- Protects the top and outer side of a camera pod on a robot's raised head from knocks by rack doors and elbows.
- Pod: 90 wide (x), 120 long (y), 80 high, long edges R9. Datum: centre of its top face; outer side at +x; z up, mm.
- M3 threads in the pod's top at (0,±40).
- The front plate ends at y −66 and the back plate at y 64.
- On the inner side a fixed housing stands at x −48.8. The pod tilts past it by 90° both ways, so nothing may reach that far.
- Load: 50 N sideways on the outer edge; a harder push would tip the robot.
- The pod on the other side of the head is its mirror image. One piece should serve both.
- Visible, indoors. 200 a year.

One bend in 2 mm sheet gives a roof and a side guard. 5052-H32 bends well and is light, which matters at the top of a mast.

The roof is 150 mm long, so it stands 9 mm ahead of the front plate and 11 mm behind the back plate. On the inner side it ends at x −41, 7.8 mm from the housing, and tilts past freely. On the outer side it turns down over a 10 mm inside radius, which follows the pod's R9 edge, and drops 82 mm in all, level with the pod's underside. A drop of 27 mm would cover only the upper 25 mm of the pod's 80 mm side, and an elbow could still strike the 55 mm below it. A 4 mm gap lets the guard spring before it touches the pod. If 50 N at its lower edge spreads over the full length, it causes 50 × 81/100 = 40.5 N/mm², far below the 190 or so at which 5052-H32 yields.

Two M3 screws through 3.4 mm holes hold it. Outline and holes are the same front and rear, so turning the hood half round fits it to the other pod. It is laser-cut, bent and painted. Its four corners stand out ahead of and behind the pod, where square ones could cut an elbow or a face. They are therefore rounded to R5 in the blank, and all cut edges are deburred before painting.

The model, in OpenSCAD:

```openscad
// Pod hood.

$fn = 96;

eps = 0.01;
SIDES = [1, -1];
CLEAR_M3 = 3.4;  // ISO 273 medium
POD_W = 90;
POD_R = 9;
HOOD_T = 2;
HOOD_DROP = 82;  // down to the pod's underside
HOOD_GAP = 4;
HOOD_L = 150;
HOOD_R = 5;  // the corners stand out past the pod's ends; all cut edges are deburred
HOOD_SCREW_Y = 40;

BEND_R = POD_R + 1;  // inside radius
BACK_X = 4 - POD_W / 2;
FRONT_X = POD_W / 2 + HOOD_GAP + HOOD_T;
LOW_Z = HOOD_T - HOOD_DROP;

// Everything under a bend of radius r, running past the sheet's two ends by over.
module under_bend(r, over) {
    c = [FRONT_X - HOOD_T - BEND_R, -BEND_R];
    hull() {
        translate(c) circle(r);
        polygon([
            [BACK_X - over, c[1] + r],
            [BACK_X - over, LOW_Z - over],
            [c[0] + r, LOW_Z - over]
        ]);
    }
}

// Section of the bent sheet, x across and z up.
module folded() {
    difference() {
        under_bend(BEND_R + HOOD_T, 1);
        under_bend(BEND_R, 2);
    }
}

// Outline of a sheet as long as the hood, its two corners at x = low rounded.
module sheet_end(low, high) {
    hull() {
        for (s = SIDES)
            translate([low + HOOD_R, s * (HOOD_L / 2 - HOOD_R)]) circle(HOOD_R);
        translate([high - 1, -HOOD_L / 2]) square([1, HOOD_L]);
    }
}

module pod_hood() {
    difference() {
        intersection() {
            rotate([90, 0, 0])
                linear_extrude(HOOD_L + 2, center = true) folded();
            linear_extrude(2 * HOOD_L, center = true)
                sheet_end(BACK_X, FRONT_X + 2);
            rotate([0, -90, 0])
                linear_extrude(2 * HOOD_L, center = true)
                    sheet_end(LOW_Z, HOOD_T + 2);
        }
        for (s = SIDES)
            translate([0, s * HOOD_SCREW_Y, -eps])
                cylinder(d = CLEAR_M3, h = HOOD_T + 2 * eps);
    }
}

pod_hood();
```
